- Keeps rain out of the electronics bay under a drone's motor, at the joint between the pod's floor and a heat sink that closes it from below.
- Datum: the motor's axis, with x along the arm.
- The pod's floor is 1.5 mm nylon, flat to radius 48 mm, with an opening of 80 x 56 mm (x by y, corners 12 mm).
- The heat sink is a flat aluminium disc, 94 mm across and only 1 mm thick. Seven fins, 2.5 mm high, run along x under its middle.
- Four M3 screws at x = ±22, y = ±33 mm draw the two together; there is no other stop.
- Two drain tubes, 4 mm outside, pass through both at x = -10, y = ±38 mm and carry rainwater. They are bonded into the pod's floor.
- The sink is taken off for service.
- 1,800 a year.

Two thin, flexible faces and four light screws call for a soft seal over the whole overlap, not a cord in a groove: a 1 mm disc has no depth for one. I punch it from closed-cell EPDM sponge, 2 mm thick, which stands rain and weather. A solid EPDM sheet of 0.5 mm would have to be pressed to about 0.4 mm, a squeeze of a fifth, and these screws cannot do it. Solid rubber needs at least 0.7 MPa for that: over 2,520 mm² some 1,760 N, or 440 N a screw. Under such a load the disc would bow by several millimetres between screws that stand 66 mm apart in y, where no fin stiffens it, and there is only 0.1 mm of squeeze to lose. Such a gasket would let rain in at its two ends.

The sponge must be no stiffer than 60 kPa at a squeeze of a quarter. A metal spacer on each screw, 6 mm outside, 3.2 mm inside and 1.5 mm long, stops the disc at that squeeze. The sponge then pushes back with about 150 N in all, and the disc bows by about 0.3 mm at its ends, which leaves 0.2 mm of squeeze there. The disc also sits 1.1 mm lower than on the thin sheet. I therefore ask the pod's designer for drain tubes that are 1.1 mm longer, and to allow for fins that stand 1 mm out of the pod's underside. The M3 x 6 screws still reach right through their nuts.

The outside follows the disc at 94 mm, and the inside follows the pod's opening. The band is narrowest at the opening's corners, at 2.75 mm, and 7 mm wide at its ends.

The screw holes are 6 mm, the same as the spacers, and keep these in place while the sink is lifted on. Each hole leaves 2 mm of sponge toward the opening and 4.3 mm toward the outside. The drain holes are 4 mm, the same as the tubes, so the rubber touches them but does not grip. Water that leaves a tube and creeps back along it is stopped by the tube's bond in the pod's floor; the gasket has only to stop it sideways, over the 8 mm between hole and opening.

The part in CadQuery (millimetres):

```python
"""Sink gasket."""

import cadquery as cq

SPACER_D = 6  # a spacer on each screw, 1.5 long, stops the disc
WINDOW = (80, 56, 12)
DRAINS = [(-10, 38), (-10, -38)]
DRAIN_TUBE = 4
SINK_D = 94
SINK_SCREWS = (44, 66)
SINK_GASKET_T = 2  # closed-cell sponge, before it is squeezed by a quarter


width, height, radius = WINDOW
window = (
    cq.Workplane("XY")
    .rect(width, height)
    .extrude(SINK_GASKET_T)
    .edges("|Z")
    .fillet(radius)
)

gasket = (
    cq.Workplane("XY")
    .circle(SINK_D / 2)
    .rarray(*SINK_SCREWS, 2, 2)
    .circle(SPACER_D / 2)
    .pushPoints(DRAINS)
    .circle(DRAIN_TUBE / 2)
    .extrude(SINK_GASKET_T)
    .cut(window)
)

result = gasket
```
